Outer skin for the roof and sides of a benchtop laboratory cabinet. Datum: cabinet's middle, front face and bench top.

- Front shells end 79.5 mm back. Their outline is 750 wide, from 10 to 640 high, with upper corners R60 and lower corners R20.
- Between the shells, from 90 to 377 high, the sides must run forward to the door frame's edge, 42 back.
- The rear panel, 746 x 626, closes the back flush at 730.
- Flush side panels, 476 x 454, are centred 370 back and 273 up, with 1 mm of gap all round.
- The base plate's underside is at 11.5, with M4 threads at 346 either side, 160, 400 and 650 back.
- An M4 earth stud sits under the roof, 250 right and 690 back.
- It must go on after the front shells, from behind, and be light. Acid vapour and wiping.
- 100 a year.

One sheet can cover roof and both sides with no seam on show. I choose 1.5 mm aluminium, laser-cut, rolled at four corners and powder-coated. It weighs about 3.7 kg; steel would weigh 10.7.

The lower edges turn in to leave returns 50 mm wide. They lie under the base plate and take six screws from below, so no head shows. The middle of the underside stays open, which also lets the cover slide on from behind. The screw holes are 5.5 mm for M4, to take up the error of the rolled corners.

The sheet starts 80 mm back, 0.5 behind the shells. Two tongues run on to 42.3, with 0.3 mm of gap above and below. The side openings are 478 x 456, which gives the panels their 1 mm. The flat blank is about 2.04 m long, so it comes from one standard sheet. A 4 mm hole in the roof takes the earth stud, and the coating is masked there.

The part in build123d (millimetres):

```python
"""Wrap cover."""

import itertools
from build123d import *

RIGHT, LEFT, BACK, FRONT, UP, DOWN = (1, 0, 0), (-1, 0, 0), (0, 1, 0), (0, -1, 0), (0, 0, 1), (0, 0, -1)
SIDES = (1, -1)


def row(first, pitch, count):
    return [first + k * pitch for k in range(count)]


def pair(middle, distance):
    return [middle - distance / 2, middle + distance / 2]


def grid(xs, ys, zs):
    """Every point that the three values, or lists of values, make."""
    return list(itertools.product(*(v if isinstance(v, (list, tuple)) else [v] for v in (xs, ys, zs))))


WIDTH, DEPTH, BOTTOM, TOP = 750, 730, 10, 640
HALF = WIDTH / 2
SILL = 90
LIP = 377
R_TOP = 60
R_LOW = 20
SEAM = 80
SHEET = 1.5
PANEL_Y, PANEL_Z, PANEL_W, PANEL_H, PANEL_GAP = 370, 273, 476, 454, 1
WRAP_NOSE, WRAP_RETURN = 42, 50
UNDER = BOTTOM + SHEET
EDGE_X = 346
WRAP_SCREWS = grid(pair(0, 2 * EDGE_X), (160, 400, 650), BOTTOM)
FRAME_X = HALF - SHEET - 0.3
REAR_Y = DEPTH - SHEET
BULKHEAD_Y = 612
BEHIND = BULKHEAD_Y + SHEET
DECK = 94
SEAT_FLANGE = (9, 1)
BEAKER_AT = (70, 256)
HEATER = Pos(*BEAKER_AT, DECK)
COVER_L = 316
ACID = Pos(-297, 377, DECK)
ACID_L = 214
EARTHS = {name: Location(Plane(spot, x_dir=lead, z_dir=way)) for name, (spot, way, lead) in {  # z is the stud, x the way that its lead leaves
    "inlet": ((262, BEHIND, 185), BACK, DOWN), "to right": ((330, BEHIND, 240), BACK, DOWN),
    "to left": ((-330, BEHIND, 240), BACK, DOWN), "to wrap": ((250, BEHIND, 585), BACK, UP), "to base": ((-290, BEHIND, 110), BACK, DOWN),
    **{name: ((x, BEHIND, 180), BACK, DOWN) for name, x in zip(("to bank", "to plate", "to cover", "to rear"), row(282, 20, 4))},
    "Rear panel": ((300, REAR_Y, 180), FRONT, DOWN), "Right frame": ((FRAME_X - SHEET, 670, 240), LEFT, DOWN), "Left frame": ((SHEET - FRAME_X, 670, 240), RIGHT, DOWN),
    "Wrap cover": ((250, 690, TOP - SHEET), DOWN, FRONT), "Deck": ((140, 365, DECK - SHEET - SEAT_FLANGE[1]), DOWN, FRONT),
    "Heater cover": ((HEATER * Pos(22, COVER_L / 2 + SEAT_FLANGE[1], 62)).position, BACK, DOWN), "Acid cover": ((ACID * Pos(0, ACID_L / 2 - SHEET - SEAT_FLANGE[1], 66)).position, FRONT, DOWN)}.items()}
CLEAR = {1.6: 1.8, 3: 3.4, 4: 4.5, 5: 5.5, 6: 6.6}
STUD_D = 4


def facing(points, way):
    """A place at each point, with z along way."""
    return [Location(Plane(p, z_dir=way)) for p in points]


def block(xs, ys, zs, mode=Mode.ADD):
    """A box between two x, two y and two z."""
    with Locations((sum(xs) / 2, sum(ys) / 2, sum(zs) / 2)):
        Box(*(abs(b - a) for a, b in (xs, ys, zs)), mode=mode)


def bosses(points, way, d, height, mode=Mode.ADD):
    with Locations(*facing(points, way)):
        Cylinder(d / 2, height, align=(Align.CENTER, Align.CENTER, Align.MIN), mode=mode)


def holes(points, way, d, depth):
    """Holes from points on a face that looks along way."""
    bosses(points, -Vector(way), d, depth, Mode.SUBTRACT)


def cabinet_section(inset):
    """The cabinet as seen from the front, so far inside its skin."""
    with BuildSketch() as section:
        with Locations((0, (BOTTOM + TOP) / 2)):
            Rectangle(WIDTH - 2 * inset, TOP - BOTTOM - 2 * inset)
        fillet(section.vertices().group_by(Axis.Y)[-1], R_TOP - inset)
        fillet(section.vertices().group_by(Axis.Y)[0], R_LOW - inset)
    return section.sketch


def across_y(y):
    """The plane at y in which sketches are drawn as seen from the front; it extrudes forward."""
    return Plane.XZ.offset(-y)


with BuildPart() as wrap:
    extrude(across_y(DEPTH) * (cabinet_section(0) - cabinet_section(SHEET)), amount=DEPTH - SEAM)
    block(pair(0, WIDTH - 2 * WRAP_RETURN), (SEAM, DEPTH), (BOTTOM, UNDER), Mode.SUBTRACT)
    for side in SIDES:
        skin = (side * HALF, side * (HALF - SHEET))
        block(skin, (WRAP_NOSE + 0.3, SEAM), (SILL + 0.3, LIP - 0.3))
        block(skin, pair(PANEL_Y, PANEL_W + 2 * PANEL_GAP), pair(PANEL_Z, PANEL_H + 2 * PANEL_GAP), Mode.SUBTRACT)
    holes(WRAP_SCREWS, DOWN, CLEAR[5], SHEET)
    holes([EARTHS["Wrap cover"].position], DOWN, STUD_D, SHEET)

result = wrap.part
```
